On a six-colour press, each print head swings down and must land in the same sideways position every time. A fin under the head's arm drops between two ball bearings and fixes that position.

Datum: the arm's underside, head lowered.

- The bearings are 22 mm across and 7 mm wide, with axes parallel to the arm, 16 mm below the datum. The gap between them is 5.62 mm. Their middle is 7 mm outwards of the fin's.
- The arm's wall is 3 mm thick and has two 10 mm holes, 20 mm apart along the arm, to place the fin.
- The arm arrives up to 0.6 mm off to either side.
- A bolt head lies 35 mm below the datum.
- Any of the six fins must suit any of six bearing pairs.
- 1800 a year, used indoors.

Interchange is the hard requirement: six fins, six gaps, and only 0.01 mm a side. Sheet as rolled isn't that even, so the fin is laser cut from 6 mm S235 and ground to 5.6 mm. It stays unpainted, because a coat of paint is thicker than the clearance.

The blade is 32 mm long, which covers the bearings' width with the 7 mm offset, and 28 mm deep, which leaves 7 mm above the bolt head.

Its tip narrows to 2.4 mm with 15° bevels. That gives 1.6 mm of lead on each side against an error of 0.8 mm: 0.6 mm from the arm and 0.2 mm from the tabs' play in their holes. The bevels end 6 mm above the tip and the bearings touch 12 mm above it, on the parallel faces.

Two tabs, 8 mm wide and 3 mm high, enter the arm's holes. Their diagonal is 9.8 mm, so they centre the fin for welding, to within 0.2 mm a side. They don't keep it straight: with one tab 0.2 mm to the left and the other 0.2 mm to the right, the blade turns by 1.1° and takes up 5.74 mm across the bearings' 7 mm width, 0.12 mm more than the gap. So a jig must hold the blade parallel to the arm, within 0.05 mm over its 32 mm length, until the welds are cold. That costs only 0.01 mm of the gap.

The model, in CadQuery:

```python
"""Locating fin. Ground to one thickness on all heads, with a lead-in, and left bare."""

import math

import cadquery as cq

WALL = 3
FIN_L = 32
FIN_H = 28
FIN_T = 5.6
FIN_TIP = 2.4
FIN_BEVEL = 15
FIN_TABS = (-10, 10)
FIN_TAB = 8
SIDES = (-1, 1)


def fin_blank(t):
    """Two tabs centre it in the arm's holes; y = 0 lies against the arm."""
    return (
        cq.Workplane("XY")
        .moveTo(0, -FIN_H / 2)
        .rect(FIN_L, FIN_H)
        .extrude(t / 2, both=True)
        .pushPoints([(x, WALL / 2) for x in FIN_TABS])
        .rect(FIN_TAB, WALL)
        .extrude(t / 2, both=True)
    )


bevel_length = (FIN_T - FIN_TIP) / 2 / math.tan(math.radians(FIN_BEVEL))

result = fin_blank(FIN_T)
for s in SIDES:
    bevel = (
        cq.Workplane("YZ")
        .polyline([
            (-FIN_H, s * FIN_TIP / 2),
            (-FIN_H + bevel_length, s * FIN_T / 2),
            (-FIN_H, s * FIN_T / 2),
        ])
        .close()
        .extrude(FIN_L, both=True)
    )
    result = result.cut(bevel)
```
